This is the floor of a storage cabinet's chassis. Datum: x from the middle, y from the cabinet's front, z from the ground.

- It lies on a plinth at z = 128. Eight M6 bolts: x = ±170 and ±192, y = 142 and 690.
- Side walls, inner faces x = ±207.8, have 4.1 mm holes at z = 137, y = 120, 320, 540 and 745. They bring down up to 880 N.
- Two 120 mm fans at x = ±66, y = 515, M4 holes 105 mm square, blow down.
- Close the front at y = 100 up to the shelf sheet at z = 160.8, except x = -50 to 25, where a door stay sweeps. A front cover's M4 screw enters at x = 181.6, z = 153.5.
- The stay's pin, at x = -25, y = 66, takes 300 N, 55° sideways from straight ahead.
- M4 earth stud: x = -175, y = 600.
- Rear limit y = 772. 5,000 a year.

A folded pan does all of this in one sheet: 1.2 mm galvanised steel, turret punched and bent on a press brake, with no tool of its own.

Flanges 16 mm high meet the walls and take eight 4 mm rivets. Each carries 880 / 8 = 110 N, which bears on the sheet with 110 / (4.1 x 1.2) = 22 MPa.

The front flange is 32.5 mm high and ends 0.3 mm below the shelf sheet. It is split to let the stay through. In the gap a 40 mm wide tongue runs forward to the stay's pin. The sideways part of the pull, 247 N, bends it in its own plane: 247 x 38 / 320 = 29 MPa.

The fan openings are 110 mm across. Clinch nuts take the fan screws and the cover's screw, because 1.2 mm is too thin for a useful M4 thread.

The part in CadQuery (millimetres):

```python
"""Floor. Its front flange closes the room under the bays."""

import cadquery as cq

BOTH = (-1, 1)

HALF = 210
T = 1.2
SKIN = 1
FLANGE, RIVET_IN, RIVET_HOLE = 16, 9, 4.1       # chassis flanges
CLINCH_HOLE = 5.4
WALL_X = HALF - SKIN
INSIDE = WALL_X - T
FLOOR_Z = 128
BACK = 772
FLOOR_TOP = FLOOR_Z + T
CASTER_X, CASTER_Y = 192, (110, 722)
PLATE_BOLTS = [(-22, 32), (0, 32)]              # from the stem, outward and toward the middle
FAN = 120
FAN_HOLES = 105
FAN_Y = 515
FANS = [(s * 66, FAN_Y) for s in BOTH]
STAY_X = -25
STAY_Y = (26, 66)
STAY_TONGUE = 20
STAY_SWEEP = 50
STAY_PIN = (STAY_X, STAY_Y[1])
BAY_Y = 100
SHELF_Z = 162
BAY_W = 302
DIVIDER_X = BAY_W - INSIDE
MEDIA_W = INSIDE - DIVIDER_X - T
MEDIA_X = INSIDE - MEDIA_W / 2
RAIL_X = 30
RAIL_Z = -8.5
FLOOR_RIVETS = [(y, FLOOR_Z + RIVET_IN) for y in (120, 320, 540, 745)]
CORNERS = [(s, y, toward) for y, toward in zip(CASTER_Y, (1, -1)) for s in BOTH]
BOLTS = [(s * (CASTER_X + dx), y + toward * dy) for s, y, toward in CORNERS for dx, dy in PLATE_BOLTS]
FAN_SCREWS = [(x + i * FAN_HOLES / 2, y + k * FAN_HOLES / 2) for x, y in FANS for i in BOTH for k in BOTH]
EARTH = (-175, 600)
BLANK_NUT = (MEDIA_X + RAIL_X, BAY_Y + T, SHELF_Z + RAIL_Z)


def tray(y, length):
    """The floor sheet with its two side flanges."""
    centered = (True, False, False)
    outer = (
        cq.Workplane("XY", origin=(0, y, FLOOR_Z))
        .box(2 * INSIDE, length, FLANGE, centered=centered)
        .edges("|Y and <Z").fillet(2 * T)
    )
    inner = (
        cq.Workplane("XY", origin=(0, y, FLOOR_TOP))
        .box(2 * (INSIDE - T), length, FLANGE, centered=centered)
        .edges("|Y and <Z").fillet(T)
    )
    return outer.cut(inner)


def lip(x0, x1):
    """A length of the front flange, with its foot level with the floor sheet and running into it."""
    height = SHELF_Z - 1.5 - FLOOR_Z
    outer = (
        cq.Workplane("XY", origin=(x0, BAY_Y, FLOOR_Z))
        .box(x1 - x0, 10, height, centered=False)
        .edges("|X and <Y and <Z").fillet(2 * T)
    )
    inner = (
        cq.Workplane("XY", origin=(x0, BAY_Y + T, FLOOR_TOP))
        .box(x1 - x0, 10, height, centered=False)
        .edges("|X and <Y and <Z").fillet(T)
    )
    return outer.cut(inner)


def bore(points, d):
    """Cutters for round holes through the floor sheet."""
    return cq.Workplane("XY", origin=(0, 0, FLOOR_Z)).pushPoints(points).circle(d / 2).extrude(T)


tongue = (
    cq.Workplane("XY", origin=(STAY_X, STAY_Y[1] - 10, FLOOR_Z))
    .box(2 * STAY_TONGUE, BAY_Y + 10 - (STAY_Y[1] - 10), T, centered=(True, False, False))
)
rivet_holes = cq.Workplane("YZ").pushPoints(FLOOR_RIVETS).circle(RIVET_HOLE / 2).extrude(WALL_X, both=True)
blank_hole = cq.Workplane("XZ", origin=BLANK_NUT).circle(CLINCH_HOLE / 2).extrude(4)

result = (
    tray(BAY_Y + 3 * T, BACK - 4 - BAY_Y - 3 * T)
    .union(lip(3 * T - INSIDE, STAY_X - STAY_TONGUE - 5))
    .union(lip(STAY_X + STAY_SWEEP, INSIDE - 3 * T))
    .union(tongue)
    .cut(bore([STAY_PIN], RIVET_HOLE))
    .cut(rivet_holes)
    .cut(bore(BOLTS, 6.6))
    .cut(bore(FANS, FAN - 10))
    .cut(bore([EARTH], 4))
    .cut(bore(FAN_SCREWS, CLINCH_HOLE))
    .cut(blank_hole)
)
```
